Behind the dome of an underwater vehicle, this bracket carries a tilting camera and its servo, and centres the electronics in a 102 mm bore. All positions are from the tilt axis, which crosses the bore's axis at right angles. A 74 mm flange bore, from 57 to 22 mm aft, and ahead of it a dome of 36 mm inner radius slide over the bracket. A metal tray ends 65 mm aft, with two M3 threads 11 mm either side of the middle and 17 mm below. The camera's frame is 44 mm wide and turns on 4 mm shoulders that stand out 8 mm at each side; on one side a gear takes the first 3.6 mm. The servo's shaft lies 29.7 mm aft and 6.3 mm up, its body is 22.8 × 12.2 mm, and its two screws sit 19.2 mm above and 8.6 mm below the shaft. It carries a 36.8 mm gear in the plane of the first; the shaft ends 13.8 mm from the seat of the servo's ears, 2.5 mm deep in that gear. The teeth press with about 10 N. Leads pass aft, and any leaked water must reach a probe behind. Dry, 50 a year.

Arms and servo wall stand square to the disc, and 50 a year pays for no mould. Printed in PA12 powder they become one piece, which also fixes the gears' centre distance without adjustment, with the arm beside them stiffened as below.

The disc is 101.2 mm across, 0.4 mm clear of the bore all round, and 4 mm thick. Two screws hold it to the tray. Two windows pass the leads, and a notch at the bottom lets water through.

Each arm is 3 mm thick and stands 0.5 mm off its neighbour, with a 4.25 mm hole for the shoulder. Behind the pivot the arms dip to 12.6 mm below it. The servo gear's lowest tooth is at 12.1 mm, so the gear and its screw can be reached from the side. By itself, that would leave the arm beside the gears too limp: it is 3 × 7.4 mm there, and 10 N at the pivot, 61 mm from the disc, would bend it about 4 mm in PA12 (1.7 GPa), so that the teeth jam or skip. So it has a rib on its inner face, 10 mm wide, from 13 to 25 mm below the axis and from 24 mm aft to the disc. The rib's lower outer edge is rounded, and clears the flange bore by 2 mm. With the rib alone the arm would give about 0.4 mm. It would also tip, and as the pivot lies 19 mm above the rib's middle, the gears' distance would still change by over 0.3 mm, and by more as the disc twists. So a floor joins the rib to the foot of the servo wall: from 7 to 13 mm below the axis, from 24 mm aft to the disc, and across from 5 mm inside the arm, clear of the gear, to the wall's far face. The teeth's forces meet in this floor and only the arm's front 24 mm bends, which changes the gears' distance by about 0.2 mm, of the 1.6 mm by which the teeth overlap.

The servo sits in a 6 mm wall, in an opening 23.4 mm high and 11 mm deep that is open toward the camera, with 1.7 mm pilot holes for its tapping screws. Its body stands 1.6 mm out of the wall's front edge.

The part in CadQuery (millimetres):

```python
"""Camera mount. A disc that centres the tray in the tube, two arms for the camera, and a wall for the servo."""

import math
import cadquery as cq

CLEAR = {2: 2.4, 3: 3.4, 4: 4.5, 5: 5.5, 6: 6.6}
HULL_BORE = 102
DOME_Y = -239
TRAY_FRONT = -174
TRAY_BOLTS = (-11, 11)
TRAY_BOLT_DROP = 17
FRAME = (44, 40, 7)
MODULE = 0.8
WHEEL_TEETH = 32
DRIVER_TEETH = 44
GEAR_W = 3
GEAR_HUB = 0.6
GEAR_CENTRES, GEAR_RISE = MODULE * (WHEEL_TEETH + DRIVER_TEETH) / 2, 12
SERVO_DY, SERVO_DZ = GEAR_CENTRES * math.cos(math.radians(GEAR_RISE)), GEAR_CENTRES * math.sin(math.radians(GEAR_RISE))
SPLINE_IN = 2.5
GEAR_X = FRAME[0] / 2 + GEAR_HUB
SERVO_TOP, SERVO_EARS = 13.8, (-19.2, 8.6)
SERVO_X = SERVO_TOP - GEAR_X - SPLINE_IN
PIVOT_D = 4
ARM_T = 3
ARM_PLAY = 0.5
MOUNT_T = 4


def shape(points):
    """A polygon; a third number rounds that corner."""
    corners = [p[:2] for p in points]
    sketch = cq.Sketch().polygon(corners + corners[:1])
    for x, y, size in (p for p in points if len(p) > 2):
        sketch = sketch.reset().vertices(cq.selectors.NearestToPointSelector((x, y, 0))).fillet(size)
    return sketch.reset()


MOUNT_BACK = TRAY_FRONT - DOME_Y
ARM_X = (-GEAR_X - GEAR_W - ARM_PLAY - ARM_T, FRAME[0] / 2 + ARM_PLAY)  # left faces of the two arms

disc = MOUNT_BACK - MOUNT_T
arm = [(-8, 0, 4), (1, 8, 4), (21.6, -12.6, 4), (disc + 1, -12.6), (disc + 1, -20), (14, -20, 6)]
inner, far, front = ARM_X[0] + ARM_T, SERVO_X + 6, 24  # inner face of the arm beside the gears, far face of the servo wall, front of rib and floor
rib = [(inner, -25, 3), (inner + 10, -25), (inner + 10, -13), (far, -13), (far, -7), (inner + 5, -7), (inner + 5, -13), (inner, -13)]  # with the floor that joins it to the servo wall

mount = (
    cq.Workplane("XZ", origin=(0, MOUNT_BACK, 0))
    .circle(HULL_BORE / 2 - 0.4)
    .pushPoints([(x, -TRAY_BOLT_DROP) for x in TRAY_BOLTS])
    .circle(CLEAR[3] / 2)
    .extrude(MOUNT_T)
    .moveTo(0, -HULL_BORE / 2)
    .circle(5)  # bilge notch
    .cutThruAll()
)
for x, z, width, height in ((16, 14, 30, 30), (-30, 14, 20, 24)):  # for the camera's and the servo's leads
    window = (
        cq.Workplane("XZ", origin=(x, MOUNT_BACK, z))
        .rect(width, height)
        .extrude(MOUNT_T)
        .edges("|Y")
        .fillet(8)
    )
    mount = mount.cut(window)

for x in ARM_X:
    mount = mount.union(cq.Workplane("YZ", origin=(x, 0, 0)).placeSketch(shape(arm)).extrude(ARM_T))

# it holds the gears' distance
mount = mount.union(
    cq.Workplane("XZ", origin=(0, disc + 1, 0)).placeSketch(shape(rib)).extrude(disc + 1 - front)
)

wall = (
    shape([(SERVO_DY - 4.5, -8), (disc + 1, -8), (disc + 1, 24), (SERVO_DY + 10, 30, 4), (SERVO_DY - 4.5, 30, 2)])  # its foot is sunk in the floor
    .push([(SERVO_DY, SERVO_DZ - sum(SERVO_EARS) / 2)])
    .rect(12.9, 23.4, mode="s")
    .reset()
    .push([(SERVO_DY, SERVO_DZ - e) for e in SERVO_EARS])
    .circle(0.85, mode="s")
    .reset()
)
mount = mount.union(cq.Workplane("YZ", origin=(SERVO_X, 0, 0)).placeSketch(wall).extrude(6))

pivot = cq.Workplane("YZ").circle((PIVOT_D + 0.25) / 2).extrude(FRAME[0], both=True)
mount = mount.cut(pivot)

result = mount
```
